Lead engineer's note on the arm that carries a rear corner of the mower deck. It swings on a hub of 28 mm outside diameter, to which it is fixed for good. With that pivot as datum, x forward and z up, the deck joint is at x -229, z -143 in mid position, and a tie rod joint at x 22.2, z -61.1. From there the arm swings 14.5 degrees down and 24.3 up. At the deck joint a 10 mm shoulder screw turns in a plastic bush, 12 outside and 7 long with its 1 mm flange. At the tie rod the arm holds the M8 thread of a shoulder screw. The deck puts up to 210 N down on the arm, 800 N up or down if it jams and, across a bank, 150 N sideways. Wet clippings everywhere. 1,200 a year.

Sideways load governs, because a flat arm is weak that way. I cut the arm as one flat crank from 8 mm S355. The laser gives both legs and all holes in one setting, and nothing needs bending.

The eye round the hub has a 24 mm radius and a 28.2 hole, so the hub slips in and is welded. The long leg tapers from there to 14 at the deck joint. At the eye's edge, 246 mm from the load, 150 N gives 37 N m. The leg is 46 wide there, 46 x 8² / 6 = 491 mm³, so it sees 75 MPa.

The short leg ends in a 13 mm radius with an M8 thread right through, leaving room for a lock nut behind. A 20 mm fillet joins the legs. The 12 mm bush hole is reamed, since a laser edge is too rough for a press fit. The arm is powder coated after welding.

CAD program (CadQuery, mm):

```python
"""Rear arm. Its origin is on the pivot, x points forward and y up (the brief's z); z runs through the plate's thickness."""

import math
import cadquery as cq

BAR = 8
ARM_L, ARM_DROOP = 270, 32
TIE_R, TIE_ANGLE = 65, -70
PIVOT_HUB_D = 28
JOINT_BUSH_D = 12


def polar(radius, angle):
    return radius * math.cos(math.radians(angle)), radius * math.sin(math.radians(angle))


def plus(a, b):
    return tuple(p + q for p, q in zip(a, b))


def heading(a, b):
    return math.degrees(math.atan2(b[1] - a[1], b[0] - a[0]))


ARM_END, TIE_END = polar(ARM_L, 180 + ARM_DROOP), polar(TIE_R, TIE_ANGLE)


def link(a, ra, b, rb):
    """Two eyes and the tangents between them."""
    way, spread = heading(a, b), math.degrees(math.acos((ra - rb) / math.dist(a, b)))
    on = lambda centre, radius, turn: plus(centre, polar(radius, way + turn))
    return (
        cq.Workplane("XY")
        .moveTo(*on(a, ra, -spread))
        .lineTo(*on(b, rb, -spread))
        .threePointArc(on(b, rb, 0), on(b, rb, spread))
        .lineTo(*on(a, ra, spread))
        .threePointArc(on(a, ra, 180), on(a, ra, -spread))
        .close()
        .extrude(BAR)
    )


def holes(d, *places):
    return cq.Workplane("XY").pushPoints(places).circle(d / 2).extrude(BAR)


def bell_crank(*legs):
    """Legs (end, radius) round the pivot's eye, with a fillet in the crotch."""
    crank = cq.Workplane("XY")
    for end, radius in legs:
        crank = crank.add(link((0, 0), 24, end, radius))
    return (
        crank.combine()
        .edges("|Z")
        .filter(lambda e: 25 < math.hypot(e.Center().x, e.Center().y) < 50)
        .fillet(20)
        .cut(holes(PIVOT_HUB_D + 0.2, (0, 0)))
    )


arm = (
    bell_crank((TIE_END, 13), (ARM_END, 14))
    .cut(holes(8, TIE_END))  # M8
    .cut(holes(JOINT_BUSH_D, ARM_END))
)

result = arm
```
